- Job: hold a crank pin's bearing between two crank plates.
- Datum: pin axis, and the outer face of the inner plate.
- Inner plate: 6 mm thick, bore 35 mm; it locates this part. Outer plate: inner face at 34 mm, with a 33 mm hole.
- Six M8 screws go through everything, on a 25 mm radius.
- Bearing: sealed spherical plain bearing, 35 mm outside, outer ring 12 mm wide, centred at 17 mm. It goes in from the outer plate's side.
- A 24 mm washer on the pin's end reaches back through the inner plate and must turn freely.
- Load: 3.2 kN across the axis and 1.8 kN along it, swinging; no moment.
- 240 a year, in dusty halls.

The pin can only sit true if the bearing seat and the locating spigot share an axis, so the part is turned, in C45. Outside, seat and groove come from one chucking; the spigot is turned in bored jaws.

The seat is 34.98 mm, a light press on the bearing's ring. A shoulder at 11 mm stops the ring so that it lies midway between the plates. On the other side a groove 1.6 mm wide and 37 mm across takes a circlip, so the press fit needn't hold the side load alone.

The body is 34 mm long and keeps the plates apart. At 65 mm across it leaves 3.25 mm of steel outside the bolt holes; inside them 2.25 mm remains to the groove. A 30 mm through bore gives the washer 3 mm all round. The spigot is 5 mm long, so it doesn't stand out of the 6 mm plate.

The part in OpenSCAD (millimetres):

```openscad
// Bearing housing. One spherical bearing is pressed against its shoulder and secured by a ring. It takes no moment, so the crank pin can't cock it.

$fn = 180;
eps = 0.01;

BOLT_HOLE = 8.5;  // M8, close
CRANK_GAP = 34;
HOUSING_D = 65;
EYE_BOLT_R = 25;
EYE_BOLTS = 6;
SPIGOT_D = 35;
SPIGOT_L = 5;
SPIGOT_PLAY = 0.03;
HOUSING_BORE = 30;
PIN_BEARING = [20, 35, 16];
BEARING_RING_W = 12;
BEARING_PRESS = 0.02;
CLIP = [30, 37, 1.5];  // JV 35
CLIP_GROOVE_W = 1.6;
LEAD_IN = 0.5;

SEAT_Z = (CRANK_GAP - BEARING_RING_W) / 2;
CLIP_Z = (CRANK_GAP + BEARING_RING_W) / 2;

bore = HOUSING_BORE / 2;
spigot = (SPIGOT_D - SPIGOT_PLAY) / 2;
body = HOUSING_D / 2;
edge = LEAD_IN;
seat = (PIN_BEARING[1] - BEARING_PRESS) / 2;
groove = CLIP[1] / 2;

// Places its children evenly around a circle.
module ring(radius, count, start = 0) {
    for (k = [0 : count - 1])
        rotate([0, 0, start + 360 * k / count])
            translate([radius, 0, 0])
                children();
}

module housing() {
    difference() {
        // A (radius, height) profile, revolved about the upright axis.
        rotate_extrude()
            polygon([
                [bore, -SPIGOT_L],
                [spigot - edge, -SPIGOT_L],
                [spigot, edge - SPIGOT_L],
                [spigot, 0],
                [body - edge, 0],
                [body, edge],
                [body, CRANK_GAP - edge],
                [body - edge, CRANK_GAP],
                [seat + edge, CRANK_GAP],
                [seat, CRANK_GAP - edge],
                [seat, CLIP_Z + CLIP_GROOVE_W],
                [groove, CLIP_Z + CLIP_GROOVE_W],
                [groove, CLIP_Z],
                [seat, CLIP_Z],
                [seat, SEAT_Z],
                [bore, SEAT_Z]
            ]);

        ring(EYE_BOLT_R, EYE_BOLTS, 180 / EYE_BOLTS)
            translate([0, 0, -eps])
                cylinder(d = BOLT_HOLE, h = CRANK_GAP + 2 * eps);
    }
}

housing();
```
